- Carries the two front castors of a floor-scrubbing robot under its steel base, and guides the sliding bumper.
- Datum: floor, centreline, and a vertical plane 12 mm ahead of the brush deck; "forward" counts from that plane.
- Base underside: 247 high.
- Castors: M10 stems at ±140, 40 forward, mounting face 52 high; wheels trail 16 mm either way.
- Bumper bar: slides 8 mm, underside 57.0 high. M5 guide screws at ±110, 52 forward.
- Bumper switch block: M4 screws at ±62, 23 forward.
- Two M3 screws end level with the bar's underside at ±62, may stand slightly proud, and travel from 64 to 56 forward.
- Two 4.8 mm bracing plates meet the rear at ±45, from 135 high upward.
- Skirt outline above: 82 forward at the centre, 62 at ±232, 19 at ±251.
- Load: 300 N upward on one castor.
- Wet floors; 200 a year.

One laser-cut plate with one bend does the job: an upright web welded under the base, and a toe at castor height. S235 welds to the steel base and is powder coated afterwards.

The plate is 4.76 mm thick. In reverse the wheel stands 51 mm ahead of the web, so 300 N gives 15,400 N mm. Spread over 80 mm of bend, that is about 51 MPa.

The web is 330 wide. The toe widens to about 490 and follows the skirt's outline 6 mm inside it, so it lies under most of the bumper bar. It is thick enough to tap M5 and M4 directly, which saves nuts under the robot. Two 13 mm holes clear the moving screw tips by 1 mm at each end of travel.

Two 80 mm windows take out about 0.46 kg. They start 64 mm from the centreline, so the web stays whole where the bracing plates meet it.

CAD program (FreeCAD, mm):

```python
"""Front leg. Its toe spreads under the bumper, and carries the bumper's guide screws and the switch block.

Z counts from the floor and X from the centreline. Forward is -Y, and the brief's vertical plane lies at Y = -298, the web's rear face.
The belt is the body's line whose outline the skirt follows."""

import FreeCAD as App
import Part
from FreeCAD import Vector

BELT_ROWS = [(0, -380, 289), (70, -379.5, 289), (130, -378, 289), (178, -376, 289), (210, -371, 289), (232, -360, 289), (246, -341, 291),
             (251, -317, 299), (252.8, -290, 322), (254.3, -262, 367), (255, -226, 445), (253, -188, 524), (250, -145, 607),
             (247, -98, 691), (244.5, -50, 761), (243, 2, 829), (241, 54, 889)]
Z = Vector(0, 0, 1)


def belt_prism(inset, z0, z1):
    """The belt's outline, moved in by the inset, as a solid between two heights."""
    points = [Vector(-x, y, z) for x, y, z in BELT_ROWS[:0:-1]] + [Vector(*row) for row in BELT_ROWS]
    steps = [0.0]
    for a, b in zip(points, points[1:]):
        steps.append(steps[-1] + (b - a).Length)
    belt = Part.BSplineCurve()
    belt.interpolate(Points=points, Parameters=steps)
    edge = belt.toShape()
    moved = []
    for p, step in zip(points, steps):
        out = edge.tangentAt(step).cross(Z).normalize()
        q = p - out * inset
        moved.append(Vector(q.x, q.y, z0))
    outline = Part.BSplineCurve()
    outline.interpolate(Points=moved, Parameters=steps)
    wire = Part.Wire([outline.toShape(), Part.makeLine(moved[-1], moved[0])])
    return Part.Face(wire).extrude(Vector(0, 0, z1 - z0))


STEEL_PLATE = 4.76
STEEL_SHEET = 3.04


def mirrored(x, y):
    return [(x, y), (-x, y)]


def bores(d, spots):
    """Upright cylinders through the toe."""
    return [Part.makeCylinder(d / 2, 20, Vector(x, y, 40)) for x, y in spots]


def edges_at(shape, y, z):
    """The edges whose middle lies on the centreline at y and z."""
    return [e for e in shape.Edges if (e.CenterOfMass - Vector(0, y, z)).Length < 0.01]


BASE_Z = 250
BASE_UNDER = BASE_Z - STEEL_SHEET
CASTOR_HIGH = 52
CASTOR_HOLE = 10.5
CASTORS = mirrored(140, -338)
FLOOR_Z = CASTOR_HIGH + STEEL_PLATE
FRONT_WEB_Y = -298
TOE_INSET = 6
TOE_WING_Y = -318
TOE_END_Y = -362
HALF_WIDTH = 165
BUMPER_TRAVEL = 8
BUMPER_GUIDE = (110, -350)
BUMPER_SCREW = (62, -362)
SWITCH_SCREW = (62, -321)

# A bent plate that reaches down from the base to a pair of castors
web_front = FRONT_WEB_Y - STEEL_PLATE
section = [(FRONT_WEB_Y, CASTOR_HIGH), (FRONT_WEB_Y, BASE_UNDER), (web_front, BASE_UNDER),
           (web_front, FLOOR_Z), (TOE_END_Y, FLOOR_Z), (TOE_END_Y, CASTOR_HIGH)]
points = [Vector(-HALF_WIDTH, y, z) for y, z in section]
leg = Part.Face(Part.makePolygon(points + points[:1])).extrude(Vector(2 * HALF_WIDTH, 0, 0))

# The bend has an inside radius of 1.1 t
leg = leg.makeFillet(1.1 * STEEL_PLATE, edges_at(leg, web_front, FLOOR_Z))
leg = leg.makeFillet(2.1 * STEEL_PLATE, edges_at(leg, FRONT_WEB_Y, CASTOR_HIGH))

# The toe's wings follow the belt
wings = belt_prism(TOE_INSET, CASTOR_HIGH, FLOOR_Z).common(
    Part.makeBox(600, TOE_WING_Y + 400, 100, Vector(-300, -400, 0)))
leg = leg.fuse(wings).removeSplitter()

# Windows in the web
cutters = []
for x, z in mirrored(104, 182):
    window = Part.makeBox(80, STEEL_PLATE, 80, Vector(x - 40, web_front, z - 40))
    corners = [e for e in window.Edges if abs(e.Length - STEEL_PLATE) < 0.01]
    cutters.append(window.makeFillet(15, corners))

cutters += bores(CASTOR_HOLE, CASTORS)
cutters += bores(5, mirrored(*BUMPER_GUIDE)) + bores(4, mirrored(*SWITCH_SCREW))
x, y = BUMPER_SCREW
cutters += bores(13, mirrored(x, y + BUMPER_TRAVEL / 2))      # room for screw tips

result = leg.cut(cutters).removeSplitter()
Part.show(result)
```
